Background: the top plate closes a robot's instrument tower and carries the pedestal of a spinning radar. The boards below must stay visible. All positions are in mm from the plate's centre.

Requirements:
- Four 54 square posts below, at (±83, ±93), each with M3 screws at (±23, ±23) from its axis and 4.6 pegs, 1.8 high, at (0, ±20).
- Pedestal above, foot 118 x 108, held by M5 screws from below at (±50, ±44).
- Cables drop from a mast at (-14, 0).
- A motor on its slide, 42.3 x 66 in plan and centred at (31, 0), moves 5 toward -x and must then come out downward with the pedestal in place.
- A key from below must reach the slide's four screws, at (±10, ±27) from the motor's centre, and cooling air must pass to the motor.
- Three thin leads with plugs pass behind the pedestal, near (-38, 66).
- A hank of spare cable, 23 wide, is tied up underneath at (2, -67.5).
- A grab at the top puts 100 N on the pedestal, 395 above the plate.
- Five a year, dry rooms.

To keep the boards in sight I use clear cast acrylic, laser-cut, 5 mm thick and 222 x 242 mm, 1 mm beyond the posts.

The grab is the hard case. 100 N at 395 mm is 39.5 N m, or up to 300 N at one pedestal screw when it comes diagonally. The nearest post screw is some 28 mm away. Over a 50 mm strip that bends the plate at roughly 40 MPa, against about 70 MPa short-term strength. Holes raise the stress locally, so this needs a test.

The central opening is 84 x 70 mm, shifted 12 mm toward the motor. It passes the motor with its 66 mm slide, takes the mast's cables and lets air and a key through. Its 12 mm corner radii keep the notch effect low and leave over 7 mm to the nearest pedestal screw hole.

A 16 mm hole takes the rear leads, and two 4.5 mm holes 24 mm apart take the cable tie.

The model, in CadQuery:

```python
"""Top plate."""

import cadquery as cq

SIDES = (-1, 1)
CLEAR = {3: 3.4, 4: 4.5, 5: 5.5}  # ISO 273 clearance holes


def grid(x, y, centre=(0, 0)):
    """The corners of a rectangle x by y."""
    return [(centre[0] + i * x / 2, centre[1] + j * y / 2) for j in SIDES for i in SIDES]


TOWER_W, TOWER_L = 220, 240
POST_W = 54
POST_NOTCH = 8
PEG_Y = 20
PEG_HOLE = 5
POST_HOLES = grid(POST_W - POST_NOTCH, POST_W - POST_NOTCH)
POSTS = grid(TOWER_W - POST_W, TOWER_L - POST_W)
TOWER_SCREWS = [(px + x, py + y) for px, py in POSTS for x, y in POST_HOLES]
PEGS = [(px, py + s * PEG_Y) for px, py in POSTS for s in SIDES]
PLATE_T, PLATE_OVER, PLATE_R, PLATE_HOLE = 5, 1, 2, 3.6
TOP_WAY, TOP_WAY_X, TOP_WAY_R = (84, 70), 12, 12  # for cables, cooling air and the key to the motor's slide; the motor comes out through it
HANK_TIE_AT, HANK_TIE, TIE_HOLE = (2, -67.5), (23, 28.5), 4.5  # the tie's place, its loop and its holes
TIE_T = 1
LEAD_WAY, LEAD_WAY_D = (-38, 66), 16  # for the leads behind the pedestal
PEDESTAL_SCREWS = grid(100, 88)

top_way = (
    cq.Workplane("XY")
    .center(TOP_WAY_X, 0)
    .rect(*TOP_WAY)
    .extrude(PLATE_T)
    .edges("|Z")
    .fillet(TOP_WAY_R)
)

plate = (
    cq.Workplane("XY")
    .rect(TOWER_W + 2 * PLATE_OVER, TOWER_L + 2 * PLATE_OVER)
    .extrude(PLATE_T)
    .edges("|Z")
    .fillet(PLATE_R)
    .faces(">Z")
    .workplane(origin=(0, 0, 0))
    .pushPoints(TOWER_SCREWS)
    .hole(PLATE_HOLE)
    .pushPoints(PEDESTAL_SCREWS)
    .hole(CLEAR[5])
    .pushPoints(PEGS)
    .hole(PEG_HOLE)
    .pushPoints([LEAD_WAY])
    .hole(LEAD_WAY_D)
    .pushPoints(grid(0, HANK_TIE[0] + TIE_T, HANK_TIE_AT)[::2])
    .hole(TIE_HOLE)
    .cut(top_way)
)

result = plate
```
